Top cover for the connection box at the back of a robot's base. Water from hosing must run off it rather than down the rear plate, where there are a hatch and connectors. What is live inside has its own seal.

Lengths count from the base's rear face, widths from the robot's middle. The box's top edges, the rear plate and the casting's top are all at one height.
- Casting: two M6 threads, 25 mm ahead of the face, 85 mm either side. A raised pad begins 44 mm ahead.
- Side walls: 220 mm from the middle at the face, widening to 298.5 mm at 55 mm behind it, then straight.
- Rear plate: outer face 220 mm behind; two M5 nuts 197.5 mm behind, 215 mm either side.

The lid is removed for work on cables. 1,200 a year.

Everything it rests on lies in one plane, so a flat sheet is enough. I use 2 mm DC01, cut by laser without a tool or a bend, and zinc plated against the wet.

The outline follows the side walls to within a millimetre and widens with them to 598 mm. At the rear it runs on to 242 mm, 22 mm past the rear plate, so that water drips off clear of the hatch. At the front it lies 43 mm deep on the casting and stops just short of the raised pad.

Four screws hold it: two M6 in the casting, through 7 mm holes, and two M5 in the rear plate's nuts, through 6 mm holes. The spare millimetre takes up the difference between a casting and a bent box. There is no gasket, since the lid only has to shed water, and it comes off quickly for work on the cables.

The model, in FreeCAD:

```python
"""Box lid. x runs forward from the upright axis about which the robot turns, so the base's rear face lies at x = -385; y counts from the robot's middle, and the underside is at z = 0."""

import FreeCAD as App
import Part
from FreeCAD import Vector

BASE_REAR = -385
REAR_HALF = 219
BOX_REAR, BOX_HALF, BOX_KNEE, SHEET, LID, LID_REAR = -605, 297, -440, 3, 2, -627
BOX_SCREW_IN = 21
RAIL_SCREW_Y = 215
LID_SCREWS = [(-360, -85), (-360, 85)]
RAIL_SCREWS = [(BOX_REAR + SHEET / 2 + BOX_SCREW_IN, s * RAIL_SCREW_Y) for s in (1, -1)]


def flat(outline, thick, holes):
    """A sheet with rounded corners (x, y, radius) and round holes (x, y, diameter)."""
    points = [Vector(x, y, 0) for x, y, r in outline]
    sheet = Part.Face(Part.makePolygon(points + points[:1])).extrude(Vector(0, 0, thick))
    for radius in sorted({r for x, y, r in outline}):
        middles = [Vector(x, y, thick / 2) for x, y, r in outline if r == radius]
        corners = [e for e in sheet.Edges if any(e.CenterOfMass.distanceToPoint(m) < 0.001 for m in middles)]
        sheet = sheet.makeFillet(radius, corners)
    return sheet.cut([Part.makeCylinder(size / 2, thick + 2, Vector(x, y, -1)) for x, y, size in holes])


def box_plan(rear, front):
    right = [(rear, -BOX_HALF - 2, 4), (BOX_KNEE + 1, -BOX_HALF - 2, 8), (BASE_REAR, -REAR_HALF - 1, 8), *front]
    return right, [(x, -y, r) for x, y, r in reversed(right)]


right, left = box_plan(LID_REAR, [(-342, 20 - REAR_HALF, 8)])

result = flat(right + left, LID, [(x, y, 7) for x, y in LID_SCREWS] + [(x, y, 6) for x, y in RAIL_SCREWS])
Part.show(result)
```
